This is the eye on the rod end of the hydraulic cylinder that tilts a demolition machine's breaker. All positions are from the axis of its 25 mm pin.

- The pin is held in a fork of two plates, 98 mm apart inside.
- It turns in two bronze bushes, 30 mm outside and 25 mm long, one at each end of the eye.
- The 25 mm steel rod meets the eye square to the pin, in the middle of its length. Its end face lies 19 mm from the axis, and it is welded on.
- A pad for the rod's cover is welded to the eye's side, at right angles to the rod, with its underside 22.5 mm from the axis.

The rod pushes with up to 22.6 kN and pulls with 13.8 kN. Grease comes through the pin. 100 a year.

I turn the eye from thick S355 tube, because both the rod and the pad are welded to it. It is 96 mm long, which leaves 1 mm of play at each side of the fork.

The outside is 45 mm, so its skin meets the pad at 22.5 mm. The 30 mm bore runs through, and 46 mm between the bushes holds grease. A flat milled along the whole length, 19 mm from the axis, gives the rod a square seat. The flat is 24 mm wide and leaves 4 mm of wall.

The rod loads the middle while the bushes carry the ends, with centres 71 mm apart. Bending is 22.6 kN × 71 / 4 = 401 N·m. On the section weakened by the flat that is about 62 MPa. The bushes see 22,600 / (2 × 25 × 25) = 18 MPa.

CAD program (build123d, mm):

```python
"""Rocker eye."""

from math import acos, sin, tan
from build123d import *

PIN, MAIN_PIN = 25, 30
BUSH = {PIN: (30, 25), MAIN_PIN: (36, 30)}  # outside, length
BOSS = {PIN: 45, MAIN_PIN: 50}
EYE_FLAT = 19
ROCKER_IN = 98
END_PLAY = 2


def rounded(before, corner, after, radius):
    """Start, middle and end of the arc that rounds a corner."""
    a, b = (before - corner).normalized(), (after - corner).normalized()
    half = acos(a.dot(b)) / 2
    return corner + a * radius / tan(half), corner + (a + b).normalized() * radius * (1 / sin(half) - 1), corner + b * radius / tan(half)


def path(corners, closed=False):
    points = [Vector(*c[:2]) for c in corners]
    runs = [rounded(points[k - 1], p, points[(k + 1) % len(points)], c[2]) if len(c) > 2 else (p,) for k, (p, c) in enumerate(zip(points, corners))]
    with BuildLine() as line:
        for k, run in enumerate(runs):
            if k or closed:
                Line(runs[k - 1][-1], run[0])
            if len(run) > 1:
                ThreePointArc(*run)
    return line.wire()


def outline(corners):
    with BuildSketch() as sketch:
        make_face(path(corners, closed=True).edges())
    return sketch.sketch


def spin(section, mode=Mode.ADD):
    """Revolves a half section of (radius, z) corners."""
    revolve(Plane.XZ * outline(section), Axis.Z, mode=mode)


def sleeve(outside, inside, length, edge=0.5, start=0):
    a, b, end = outside / 2, inside / 2, start + length
    skin = [(a - edge, start), (a, start + edge), (a, end - edge), (a - edge, end)]
    return skin + ([(b + edge, end), (b, end - edge), (b, start + edge), (b + edge, start)] if inside else [(0, end), (0, start)])


def boss_section(d, length):
    return sleeve(BOSS[d], BUSH[d][0], length, start=-length / 2)


fork = ROCKER_IN

with BuildPart() as part:
    spin(boss_section(PIN, fork - END_PLAY))
    split(bisect_by=Plane.YZ.offset(EYE_FLAT), keep=Keep.BOTTOM)

result = part.part
```
